On the goalkeeper's rod of a table football game, one of these stands on either side of the keeper and limits how far he can slide.

- Rod: 12.7 mm, with a 3.2 mm hole straight across it for an M3 screw.
- A washer, 24 mm outside and 13 mm bore, must bear on the piece 15 mm from that hole, measured along the rod. The piece may be fitted either way round.
- At the end of a stroke the washer pushes on it with up to 200 N, again and again. It must not shift on the rod or work loose.
- It spins with the rod. The 32 mm ball rolls beneath it, and on the ramps in the corners of the field the ball's top comes to 21 mm from the rod's axis. Nothing else on the table comes within 45 mm of the axis there.
- Players can touch it, so no sharp screw end may show.

Quantity: 80,000 a year.

Since it may go on either way round, the sleeve is the same length on both sides of the screw: 30 mm in all, 20 mm across, moulded in ABS. The bore is 12.9 mm at the middle and widens slightly to both ends, so two cores can be pulled out of it.

One M3 x 25 screw goes through sleeve and rod. Its head sits on a small flat at the front. Behind, a 10 mm boss stands out to 16 mm from the axis and holds a lock nut in a hexagonal pocket, 5.7 mm across flats. The pocket keeps the nut from turning, so one screwdriver does the job, and the screw's end stays inside the boss. As the rod spins, the boss's rim sweeps a radius of √(16² + 5²) = 16.8 mm, so it clears the ball by about 4 mm.

A 200 N push bears on about 7 mm of screw length in the plastic: 200 / (7 x 3) is roughly 10 MPa, which ABS takes.

CAD program (OpenSCAD, mm):

```openscad
// Stop sleeve.

$fn = 96;

ROD_HOLE = 3.2;
HUB_D = 20;
HUB_L = 30;
HUB_BORE = 12.9;
BOSS_D = 10;
BOSS_L = 16;
HEAD_SEAT = 9.5;
HEAD_SEAT_D = 6.5;
NUT_SEAT = 10.5;
NUT_POCKET = 5.7;
WALL = 2;
DRAFT = 1;
eps = 0.01;

function lean(height, angle = DRAFT) = height * tan(angle);

// Turns z to x, starting at the given x
module along_x(x = 0) {
    translate([x, 0, 0]) rotate([90, 0, 90]) children();
}

module hub() {
    rotate([90, 0, 0]) cylinder(d = HUB_D, h = HUB_L, center = true);
}

module boss() {
    along_x(-BOSS_L)
        cylinder(r1 = BOSS_D / 2, r2 = BOSS_D / 2 + lean(BOSS_L), h = BOSS_L);
}

bore_end = HUB_BORE / 2 + lean(HUB_L / 2, 0.6);

module bore() {
    rotate([90, 0, 0])
        rotate_extrude()
            polygon([
                [0, -HUB_L / 2 - eps],
                [bore_end, -HUB_L / 2 - eps],
                [HUB_BORE / 2, 0],
                [bore_end, HUB_L / 2 + eps],
                [0, HUB_L / 2 + eps]
            ]);
}

module rod_hole() {
    along_x() cylinder(d = ROD_HOLE, h = 2 * BOSS_L, center = true);
}

module head_seat() {
    along_x(HEAD_SEAT) cylinder(d = HEAD_SEAT_D, h = WALL);
}

nut_corner = (NUT_POCKET / 2 + lean(BOSS_L - NUT_SEAT)) / cos(30);

module nut_pocket() {
    along_x(-BOSS_L - eps)
        cylinder(
            r1 = nut_corner,
            r2 = NUT_POCKET / 2 / cos(30),
            h = BOSS_L - NUT_SEAT + eps,
            $fn = 6
        );
}

difference() {
    union() {
        hub();
        boss();
    }
    bore();
    rod_hole();
    head_seat();
    nut_pocket();
}
```
